This plate carries all the wall-mounted parts of a three-pole 400 V fuse disconnector. Positions are from its centre, x to the right and y up.

- Wall: four M8 bolts at x ±115, y ±165. Front face 15 mm off the wall.
- Nine insulators with 66 x 40 mm feet at x 0 and ±85, y 117, 18 and −99. Each has two M6 screws, 25 mm either side of its middle.
- An M5 screw with a 9.5 mm head enters each insulator from behind, 6 mm above its middle, after the insulator is on.
- Two shaft brackets: M6 screws at x ±110, y 62 and 88.
- One M6 earth screw, low on the right.
- M6 screws enter from the front and reach up to 8.5 mm behind the front face.
- Left bracket: 0.9 kN outward at each closing, 2.7 kN toward the wall at worst.
- At most 1.8 kg. Indoors. 4,000 a year.

The screws need depth behind the face and the bracket needs a stiff edge, so the plate is a shallow tray, 255 x 355 x 15 mm. The longest screw tips stay 6.5 mm off the wall.

It is drawn from 2 mm DC01 and zinc-plated. That comes to about 1.5 kg, where 3 mm sheet would make 2.3 kg. Drawing asks for inner radii of 4 mm at the rim and 2 mm at the ribs, and the holes are pierced afterwards so that they stay in place.

Three ribs, 324 x 25 mm and sunk 4 mm, stiffen it along the poles. The 66 mm insulator feet bridge them and stand on flat sheet at both sides. Slots 12 mm wide in the rib floors let the 9.5 mm screw heads and a driver through from behind.

Two-millimetre sheet is too thin for an M6 thread, so 23 self-clinching nuts are pressed in from the back. Four 9 mm holes for the wall bolts, two windows and five plain 7 mm holes complete the piercing.

CAD program (CadQuery, mm):

```python
"""Plate."""

from math import radians, tan
import cadquery as cq

PLATE_W, PLATE_H, PLATE_D, PLATE_T = 255, 355, 15, 2  # thickness
PLATE_CORNER, PLATE_BEND = 14, 4
MOUNT_W, MOUNT_H = 230, 330
M8_HOLE = 9
PITCH = 85
POLES, GAPS = (-PITCH, 0, PITCH), (-PITCH / 2, PITCH / 2)
TOP_ROW, MIDDLE_ROW, BOTTOM_ROW = ROWS = 117, 18, -99
SPARE_ROW, ROW_HOLE = -137, 7
CLINCH_HOLE = 8.7
RIB_L, RIB_W, RIB_D, RIB_SLOPE = 324, 25, 4, 40
RIB_SLOT_W, RIB_SLOTS = 12, ((-155, -85), (0, 53), (100, 152))  # ends under the insulators
WINDOW_W, WINDOW = 19, (70, 114)
EAR_HOLES = 50
BRACKET_SCREW_X = 110
BRACKET_SCREWS = 26
SHAFT = cq.Vector(38, 75)


def tray(inset):
    """All that lies behind the plate's front face (inset 0) or its back face (inset one thickness)."""
    form = (
        cq.Workplane()
        .rect(PLATE_W - 2 * inset, PLATE_H - 2 * inset)
        .extrude(PLATE_D - inset)
        .edges("|Z")
        .fillet(PLATE_CORNER - inset)
        .faces(">Z")
        .edges()
        .fillet(PLATE_BEND + PLATE_T - inset)
    )
    wider = 2 * inset * tan(radians(RIB_SLOPE / 2))
    ribs = (
        cq.Workplane(origin=(0, 0, PLATE_D - inset))
        .rarray(PITCH, 1, 3, 1)
        .slot2D(RIB_L + wider, RIB_W + wider, 90)
        .extrude(-RIB_D, taper=90 - RIB_SLOPE)
    )
    form = form.cut(ribs)
    rims = form.faces(">Z").val().innerWires()
    form = form.newObject(rims).edges().fillet(PLATE_BEND - inset)
    return form.faces("|Z").faces(">Z[-2]").edges().fillet(PLATE_BEND - PLATE_T + inset)


EAR_SCREWS = [(x + side * EAR_HOLES / 2, row) for row in ROWS for x in POLES for side in (-1, 1)]
FOOT_SCREWS = [(side * BRACKET_SCREW_X, SHAFT.y + end * BRACKET_SCREWS / 2) for side in (-1, 1) for end in (-1, 1)]
*SPARE_HOLES, EARTH = [(x, SPARE_ROW) for x, row in EAR_SCREWS if row == BOTTOM_ROW]
PLATE_NUTS = EAR_SCREWS + FOOT_SCREWS + [EARTH]  # the last takes the M6 screw of the earth lead
PLATE_HOLES = {
    M8_HOLE: [(side * MOUNT_W / 2, end * MOUNT_H / 2) for side in (-1, 1) for end in (-1, 1)],  # M8 wall bolts
    ROW_HOLE: SPARE_HOLES,
    CLINCH_HOLE: PLATE_NUTS,
}
PLATE_SLOTS = [(x, RIB_SLOT_W, *ends) for x in POLES for ends in RIB_SLOTS] + [(x, WINDOW_W, *WINDOW) for x in GAPS]

plate = tray(0).cut(tray(PLATE_T))
for d, places in PLATE_HOLES.items():
    plate = plate.cut(cq.Workplane().pushPoints(places).circle(d / 2).extrude(PLATE_D))
for x, width, low, high in PLATE_SLOTS:
    slot = (
        cq.Workplane()
        .center(x, (low + high) / 2)
        .rect(width, high - low)
        .extrude(PLATE_D)
        .edges("|Z")
        .fillet(PLATE_T)
    )
    plate = plate.cut(slot)

result = plate
```
